All motor power enters a robot through one box on its base, exposed to brick dust, spray and knocks. Datum: middle of the mounting face, at the box's rear end. The base has M6 threads at ±86 mm across, 18 and 58 mm forward.

Flat lids, 150 × 151 mm with 9 mm corners, close both ends with M5 screws at ±66 mm across, 9 and 143 mm up. A 36 mm cable bundle enters through the rear lid. The front lid carries a socket whose body, 52 mm wide and 110 high, reaches 16 mm into the box; its centre is 14 mm off the middle and 81 mm up. The plug's cable may be tugged with 300 N, some 50 mm in front of that lid. A pressure-equalising plug, M16 × 1.5, needs a place on top. One per robot, 300 a year.

Feet, flanges, a boss and a cored room in one tough piece make this a sand casting in A356, with 7 mm walls. Only the two ends, the feet and the top of the boss are faced.

It is 128 mm long, which leaves the bundle room to fan out behind the socket. Both ends have square flanges 13 mm thick that match the lids and give the M5 threads 2.6 diameters. Between them the body is eight-sided. The rear part is slimmer, with four ribs on each side; the front part is wider, so its room of at least 130 × 132 mm takes the socket.

Two feet, 9 mm thick, spread to 192 mm and reach the base's screws outside the body. A 300 N tug upward puts about 0.5 kN on each front screw. A boss on top gives the M16 plug's thread a thicker wall. As cast, its top would be too rough for the plug's seal to keep spray out, so it is cast 3 mm higher and milled flat.

Ribs on all four sides lock in a two-part mould whichever way it opens. This mould opens up and down from mid-height, and a sand core on the left and one on the right shape the rear part's sides and the tops of the feet. The faces along the draw lean 1°, so that the pattern comes out without tearing the sand; at mid-height the flanges therefore stand out 1.3 mm past the lids on each side. Gaps of 2 or 3.5 mm beside the feet would be too thin for sand. So the feet end 8 mm short of the front part, and reach inward over the outer ribs underneath, which leaves no gap there.

The part in CadQuery (millimetres):

```python
"""Motor box. It stands on y = 0: x is across, y up, and z forward from its rear end."""

import cadquery as cq

STOCK = 3  # machining stock on castings
DRAFT = 0.0175  # 1 degree, as a slope
RUN_OUT = 0.5  # how far a drill passes each end of a through hole

BOX_W = 150
BOX_H = 152
BOX_CORNER = 9
BOX_FOOT, BOX_SCREW_X, BOX_SCREW_Z = 96, 86, (18, 58)
BOX_PORTS = [(side * (BOX_W / 2 - BOX_CORNER), y) for side in (-1, 1) for y in (BOX_CORNER, BOX_H - BOX_CORNER)]
PORT_D, SCREW_D, VENT_D = 5, 6.6, 16
MOTOR_BOX_L, MOTOR_BOX_FLANGE, MOTOR_BOX_WALL, MOTOR_BOX_FOOT = 128, 13, 7, 9
WAIST_END, WAIST_INSET, WAIST_CHAMFER, HEAD_INSET, HEAD_CHAMFER = 75, 8, 27, 3, 26
FIN_PITCH, FIN_W, FINS = 19, 8, 4
VENT_X, VENT_Y, VENT_Z = -22, BOX_H + 4, 95


def drafted(half, low, high):
    """A strip along x whose long sides lean out toward its middle."""
    lean = DRAFT * half
    return [(-half, low), (0, low - lean), (half, low), (half, high), (0, high + lean), (-half, high)]


def octagon(inset, chamfer_size, wall=0):
    """Its upright sides lean out toward mid-height."""
    x, y, cut = BOX_W / 2 - inset - wall, BOX_H / 2 - inset - wall, chamfer_size - 0.6 * wall
    half = [(x - cut, -y), (x, cut - y), (x + DRAFT * (y - cut), 0), (x, y - cut), (x - cut, y)]
    return half + [(-a, -b) for a, b in half]


def prism(points, z0, z1, r=8):
    """A section of the box from z0 to z1, with all its corners rounded but those at mid-height."""
    return (
        cq.Workplane("XY", origin=(0, BOX_H / 2, z0))
        .polyline(points).close()
        .extrude(z1 - z0)
        .edges("|Z")
        .filter(lambda e: abs(e.Center().y - BOX_H / 2) > 1)
        .fillet(r)
    )


def moulded(points, z0, z1, r=8):
    """Draws a section of the box out from z0 to z1. Its ends lean too, as the mould parts at mid-height."""
    ends = (
        cq.Workplane("YZ", origin=(0, BOX_H / 2, 0))
        .polyline(drafted(BOX_H / 2, z0, z1)).close()
        .extrude(BOX_W, both=True)
    )
    return prism(points, z0 - STOCK, z1 + STOCK, r).intersect(ends)


def motor_box_casting():
    front = MOTOR_BOX_L - MOTOR_BOX_FLANGE
    waist_l = WAIST_END - MOTOR_BOX_FLANGE

    # two square flanges for the lids
    lid = [(-y, x) for x, y in drafted((BOX_H - 1) / 2, -BOX_W / 2, BOX_W / 2)]
    box = moulded(lid, -STOCK, MOTOR_BOX_FLANGE, BOX_CORNER)
    box = box.union(moulded(lid, front, MOTOR_BOX_L + STOCK, BOX_CORNER))

    # ribbed waist; a sand core shapes its left side, and another its right
    level = cq.Workplane("XY", origin=(0, BOX_H / 2, MOTOR_BOX_FLANGE))
    waist = prism(octagon(WAIST_INSET, WAIST_CHAMFER), MOTOR_BOX_FLANGE, WAIST_END)
    waist = waist.union(
        level.rarray(1, FIN_PITCH, 1, FINS).slot2D(BOX_W - 2 * HEAD_INSET, FIN_W).extrude(waist_l)
    )
    waist = waist.union(
        level.rarray(FIN_PITCH, 1, FINS, 1).slot2D(BOX_H - 2 * HEAD_INSET - 1, FIN_W, 90).extrude(waist_l)
    )
    box = box.union(waist)

    # head round the socket, with the vent's boss
    box = box.union(moulded(octagon(HEAD_INSET, HEAD_CHAMFER), WAIST_END, front))
    boss = cq.Solid.makeCone(
        16, 17, 10 + STOCK, cq.Vector(VENT_X, VENT_Y + STOCK, VENT_Z), cq.Vector(0, -1, 0)
    )
    box = box.union(cq.Workplane(obj=boss))

    # feet, which reach in over the outer ribs and leave 8 mm of sand before the head
    foot = cq.Sketch().rect(68, 62).vertices().fillet(10)
    for side in (-1, 1):
        box = box.union(
            cq.Workplane("XZ", origin=(side * (BOX_FOOT - 34), MOTOR_BOX_FOOT, sum(BOX_SCREW_Z) / 2 - 2))
            .placeSketch(foot)
            .extrude(MOTOR_BOX_FOOT + STOCK, taper=1)
        )

    # their webs thin outward, the way the side cores leave their boxes
    box = box.union(
        cq.Workplane("XZ", origin=(0, MOTOR_BOX_FOOT + 28, sum(BOX_SCREW_Z) / 2))
        .polyline(drafted(BOX_W / 2 - WAIST_INSET - 2, -FIN_W / 2, FIN_W / 2)).close()
        .extrude(28)
    )

    # cored room
    box = box.cut(moulded(octagon(WAIST_INSET, WAIST_CHAMFER, MOTOR_BOX_WALL), -2 * STOCK, MOTOR_BOX_L))
    return box.cut(
        moulded(
            octagon(HEAD_INSET, HEAD_CHAMFER, MOTOR_BOX_WALL),
            WAIST_END + MOTOR_BOX_WALL,
            MOTOR_BOX_L + 2 * STOCK,
        )
    )


def make_motor_box():
    # both ends, the feet and the vent's boss are faced
    faced = cq.Workplane("XY").box(3 * BOX_FOOT, VENT_Y, MOTOR_BOX_L, centered=(True, False, False))
    box = motor_box_casting().intersect(faced)

    # lid screws, at both ends
    for z in (-RUN_OUT, MOTOR_BOX_L - MOTOR_BOX_FLANGE - RUN_OUT):
        box = box.cut(
            cq.Workplane("XY", origin=(0, 0, z))
            .pushPoints(BOX_PORTS)
            .circle(PORT_D / 2)
            .extrude(MOTOR_BOX_FLANGE + 2 * RUN_OUT)
        )

    # foot screws
    box = box.cut(
        cq.Workplane("XZ", origin=(0, MOTOR_BOX_FOOT + RUN_OUT, 0))
        .pushPoints([(side * BOX_SCREW_X, z) for side in (-1, 1) for z in BOX_SCREW_Z])
        .circle(SCREW_D / 2)
        .extrude(MOTOR_BOX_FOOT + 2 * RUN_OUT)
    )

    # vent
    return box.cut(
        cq.Workplane("XZ", origin=(VENT_X, VENT_Y + RUN_OUT, VENT_Z))
        .circle(VENT_D / 2)
        .extrude(4 + HEAD_INSET + MOTOR_BOX_WALL + 2 * RUN_OUT)
    )


result = make_motor_box()
```
